A cooking robot stirs up to 1.5 kg of noodles with a paddle that spins while its axis circles 45 mm from the pan's centre, both anticlockwise seen from above. Heights are from the pan's inside floor. The floor is flat to a radius of 94.5 mm and then curves up with a radius of 37 mm into a wall at 131.5 mm. The paddle is fixed for good to an 8 mm steel shaft, which ends 15 mm above the floor and has a flat, 1 mm deep, from 17 to 27 mm. A loose guard ring, recessed for a gate mark 6 mm from the axis, rides above 28 mm. The paddle should lift food off the floor without touching the coating. When a tip jams, it sees 31 N. Oil and pan are at frying heat. Production is 20,000 a year.

The paddle must pass under the food and lift it, so each of its two blades is a curved scoop that runs down to about 2 mm above the floor. The blades span about 137 mm. Their tips therefore cross the pan's centre on one side and reach a radius of 114 mm on the other. There the floor already curves upward, and the blades rise and skew toward their ends to clear it.

PPS with 40% glass is stiff at frying heat and softer than steel on the coating. It is moulded round the shaft and fills the flat, so no screw or gap is left in the food.

The blades are about 6.5 mm thick where they leave the hub, measured upright, and thin to 3.6 mm near their tips, because a jammed tip bends them most at the root. I estimate 28 MPa there, still to be tested. That leaves out the inside corners in which the blades meet the hub. Sharp ones can about double the stress in glass-filled PPS, to some 56 MPa. So these corners have a radius of 1.5 mm, up to the hub's top. By the handbook's figures for a stepped bar, that leaves a factor of about 1.3, or some 36 MPa. Only under the hub's flat bottom, where the blades' inner ends stand out, do the corners stay sharp. Part of the load has passed into the hub by there, but the test must cover them too.

The hub is 16.4 mm across and closes 2.5 mm below the shaft's end. The gate lies on its top, under the guard ring.

The part in CadQuery (millimetres):

```python
"""Paddle. Its axis is z, and z = 0 is the height of the pan's rim, 89 mm above the pan's inside floor."""

import math
import cadquery as cq

DRAFT = 1
SHAFT_D = 8
SHAFT_FLAT = 7
PADDLE_L = 140
PADDLE_TOP = -62
PADDLE_Z = -87
PADDLE_SWEEP = 18
PADDLE_T = 3.6
PADDLE_ROOT_T = 7


def rise(sketch, z0, z1):
    """The sketch carried from z0 to z1, narrowing by the draft as it goes."""
    return cq.Workplane("XY", origin=(0, 0, z0)).placeSketch(sketch).extrude(z1 - z0, taper=DRAFT)


def peg(d, z0, z1):
    """A round pin, d across at z0, narrowing toward z1."""
    tip = d / 2 - (z1 - z0) * math.tan(math.radians(DRAFT))
    return cq.Workplane(obj=cq.Solid.makeCone(d / 2, tip, z1 - z0, cq.Vector(0, 0, z0)))


def outline(corners):
    """A closed outline through corners (u, v) or (u, v, radius), drawn anticlockwise."""
    sketch = cq.Sketch().polygon([c[:2] for c in corners + corners[:1]])
    for u, v, *radius in corners:
        if radius:
            sketch = sketch.reset().vertices(cq.NearestToPointSelector((u, v, 0))).fillet(radius[0])
    return sketch.reset()


PADDLE_SHAFT_END = -74
PADDLE_SEAT = -61
PADDLE_KEY = (-72, -62)  # the paddle is moulded round this flat, which holds it both ways


def make_paddle_shaft():
    """The shaft's lower end, up to just above the paddle."""
    r = SHAFT_D / 2
    flat = cq.Workplane("XY", origin=(SHAFT_FLAT - r, -r, PADDLE_KEY[0])).box(
        SHAFT_D - SHAFT_FLAT, SHAFT_D, PADDLE_KEY[1] - PADDLE_KEY[0], centered=False
    )
    return (
        cq.Workplane("XY", origin=(0, 0, PADDLE_SHAFT_END))
        .circle(r)
        .extrude(PADDLE_SEAT + 2 - PADDLE_SHAFT_END)
        .faces("<Z")
        .edges()
        .chamfer(0.5)
        .cut(flat)
    )


def blade_sweep(under, over, root=0):
    """A blade's scoop, between two offsets along z from its face, thicker by root at the hub. It skews toward the tip, which gives the paddle its S."""
    rows = []
    for x, lean, lift in ((0, 0, 0), (20, 0, 0), (42, 1, 0), (58, 3, 3.5), (PADDLE_L / 2 + 2, 6, 11)):
        curve = [
            (lean - 4, PADDLE_TOP - 1),
            (lean + 7.5, PADDLE_TOP - 14.5 + lift / 2),
            (lean + PADDLE_SWEEP + 2, PADDLE_Z + PADDLE_T - 0.3 + lift),
        ]
        low = [cq.Vector(x, y, z + under) for y, z in curve]
        high = [cq.Vector(x, y, z + over + root * max(1 - x / 58, 0)) for y, z in curve]
        rows.append(
            cq.Wire.assembleEdges(
                [
                    cq.Edge.makeThreePointArc(*low),
                    cq.Edge.makeLine(low[2], high[2]),
                    cq.Edge.makeThreePointArc(*high[::-1]),
                    cq.Edge.makeLine(high[0], low[0]),
                ]
            )
        )
    return cq.Workplane(obj=cq.Solid.makeLoft(rows))


def blade_plan():
    tip = PADDLE_L / 2 - 3
    return outline([(2, -3), (48, -1.5, 40), (tip, 6, 1), (tip, 20, 6), (40, PADDLE_SWEEP + 1, 30), (14, PADDLE_SWEEP, 10), (2, 7)])


PADDLE_HUB_D = 16.4
PADDLE_HUB_Z = PADDLE_SHAFT_END - 2.5
BLADE_COVE = 1.5  # radius of the inside corners between a blade and the hub's side


def climbs_hub(edge):
    """Whether an edge climbs round the hub, over or under the scoop."""
    way = edge.endPoint() - edge.startPoint()
    middle = edge.positionAt(0.5)
    return min(abs(way.y), abs(way.z)) > 1 and math.hypot(middle.x, middle.y) < PADDLE_HUB_D / 2


def blade_cove():
    """What rounds the corners between a blade and the hub's side. Its core lies 0.1 inside both, so that only the coves stand out."""
    bounds = cq.Workplane("XY", origin=(1, -3.85, PADDLE_HUB_Z)).box(11, 23.85, PADDLE_SEAT - PADDLE_HUB_Z, centered=False)
    cove = (
        peg(PADDLE_HUB_D - 0.2, PADDLE_HUB_Z - 1, PADDLE_SEAT + 1)
        .rotate((0, 0, 0), (0, 0, 1), 180)
        .union(blade_sweep(0.1 - PADDLE_T, -0.1, PADDLE_ROOT_T - PADDLE_T))
        .intersect(bounds)
    )
    # the two edges that climb round the hub, over and under the scoop
    cove = cove.edges().filter(climbs_hub).fillet(BLADE_COVE)
    # the plan follows the blade's sides, and rounds their corners with the hub
    plan = outline([(-1, 8.3), (-1, -5.3), (6.3, -5.3), (8, -2.7, BLADE_COVE), (11, -2.6), (11, 15.1), (3.1, 7.9, BLADE_COVE)])
    return cove.intersect(rise(plan, PADDLE_Z - 2, PADDLE_TOP + 2))


blade = blade_sweep(-PADDLE_T, 0, PADDLE_ROOT_T - PADDLE_T).intersect(rise(blade_plan(), PADDLE_Z - 2, PADDLE_TOP + 2))
root = blade_cove()
blades = blade.add(root)
blades = blades.add(blades.rotate((0, 0, 0), (0, 0, 1), 180))

paddle = peg(PADDLE_HUB_D, PADDLE_HUB_Z, PADDLE_SEAT).union(blades).cut(make_paddle_shaft())

result = paddle
```
